The rear end of a vacuum duct wants to rise, because a chamber of 95 kg with its equipment overhangs at the front. Design the piece that holds it down.

The duct hangs from a plate. The chamber's centre lies 292 mm in front of that support, and the bolts named below lie 197 behind it.

The datum is the middle between the tops of two aluminium uprights. These are 40 square, with their axes at x ±80 and an M8 thread in each top. The duct ends in a level round flange, 185 across and 12 thick, centred 155 in front of the datum. Its upper face is 44 above the uprights' tops. A pipe of 114.3 rises from its middle. The two rearmost M10 flange bolts stand at x ±30.6, 81 in front of the datum; they may clamp this piece too.

Indoor use, 30 a year.

The duct pulls up with 95 x 9.81 x 292 / 197 = 1.4 kN. The stay has to carry this from the flange to uprights that end 44 lower.

A joggled plate does it: 304 sheet, 6 thick, cut by laser and bent twice, with a bar welded on its foot. Its upper tab lies on top of the flange, so the flange pushes straight against it. The two flange bolts pass through holes of 11. The tab stops 4 short of the pipe, and the riser stands 15 behind the flange's rim, which leaves room for the bend's inner radius of 9.

The middle strip is 110 wide. Where it meets the foot, 61 from the bolts, it bends with 1,400 x 61 / 660 = 129 MPa. 304 yields at about 205.

The foot widens to 200 to reach both uprights, and covers their full depth of 40. It pries on their rear edges, so each M8 screw takes 1,400 x 101 / 20 / 2 = 3.5 kN.

The sheet alone makes too weak a foot. The strip runs in between the uprights, whose inner faces stand at x ±60, so its load reaches each screw only by twisting a neck 40 wide and 6 thick. That is 700 x 81 = 56,700 N mm, or 56,700 / (0.30 x 40 x 6 x 6) = 131 MPa of shear, and 304 yields in shear at about 118. So a 304 flat bar of 200 x 40 x 10 lies on top of the foot, welded to it along the front and rear edges, and the two holes of 9 run through both. The M8 screws are 35 long, and reach 19 into the uprights. The bar alone sees 56,700 / (0.28 x 40 x 10 x 10) = 51 MPa of shear and at most 3,500 x 25 / 667 = 131 MPa of bending, together 158 of the 205 at which it yields.

CAD program (FreeCAD, mm):

```python
"""Duct stay. Joggled from the rear uprights up to the two rear bolts of the duct's flange."""

import math

import FreeCAD as App
import Part
from FreeCAD import Vector

SIDES = (-1, 1)
CLEAR = {3: 3.4, 4: 4.5, 5: 5.5, 6: 6.6, 8: 9, 10: 11}
JIS100_CIRCLE = 160
JIS_T = 12
JIS_BOLTS = 8
JIS_START = 22.5
PROFILE = 40
HALF = PROFILE / 2
CAB_D = 800
POST_YS = (HALF, CAB_D - HALF)
PROP_X = 80
PROP_Y = POST_YS[1]
PROP_TOP = 846
TURBO_Y = 625
STAY_T, STAY_R, STAY_W, STAY_NOSE, STAY_RISER = 6, 9, 110, 686, 733
BAR_T = 10  # flat bar welded on the foot, against the strip's twist
TURBO_TOP = 838
MAIN_LOW, MAIN_HIGH = 25, 15  # the valve under the flange: from its middle to its lower and upper face
MAIN_Z = TURBO_TOP + MAIN_LOW
FLANGE_Z = MAIN_Z + MAIN_HIGH


def circle_of(d, count, start=0):
    angles = [math.radians(start + k * 360 / count) for k in range(count)]
    return [Vector(d / 2 * math.cos(a), d / 2 * math.sin(a), 0) for a in angles]


def pair_of(pitch):
    return [Vector(side * pitch / 2, 0, 0) for side in SIDES]


JIS100_BOLTS = circle_of(JIS100_CIRCLE, JIS_BOLTS, JIS_START)
STAY_BOLTS = JIS100_BOLTS[1:3]

rise, nose, riser = FLANGE_Z + JIS_T - PROP_TOP, STAY_NOSE - PROP_Y, STAY_RISER - PROP_Y

side = [(HALF, 0), (HALF, STAY_T), (riser + STAY_T, STAY_T), (riser + STAY_T, rise + STAY_T), (nose, rise + STAY_T), (nose, rise),
        (riser, rise), (riser, 0)]
wire = Part.makePolygon([Vector(-STAY_W / 2, y, z) for y, z in side + side[:1]])
stay = Part.Face(wire).extrude(Vector(STAY_W, 0, 0))
for corner, radius in (((riser + STAY_T, STAY_T), STAY_R), ((riser, rise), STAY_R),
                       ((riser, 0), STAY_R + STAY_T), ((riser + STAY_T, rise + STAY_T), STAY_R + STAY_T)):
    middle = Vector(0, *corner)
    stay = stay.makeFillet(radius, [e for e in stay.Edges if e.CenterOfMass.distanceToPoint(middle) < 0.01])

foot = Part.makeBox(2 * PROP_X + PROFILE, PROFILE, STAY_T + BAR_T, Vector(-PROP_X - HALF, -HALF, 0))  # sheet and bar
foot = foot.makeFillet(4, [e for e in foot.Edges if e.BoundBox.ZLength > STAY_T / 2])
stay = stay.fuse(foot).removeSplitter()

depth = rise + STAY_T + 2
holes = [Part.makeCylinder(CLEAR[8] / 2, depth, p + Vector(0, 0, -1)) for p in pair_of(2 * PROP_X)]
holes += [Part.makeCylinder(CLEAR[10] / 2, depth, p + Vector(0, TURBO_Y - PROP_Y, -1)) for p in STAY_BOLTS]

result = stay.cut(holes)
Part.show(result)
```
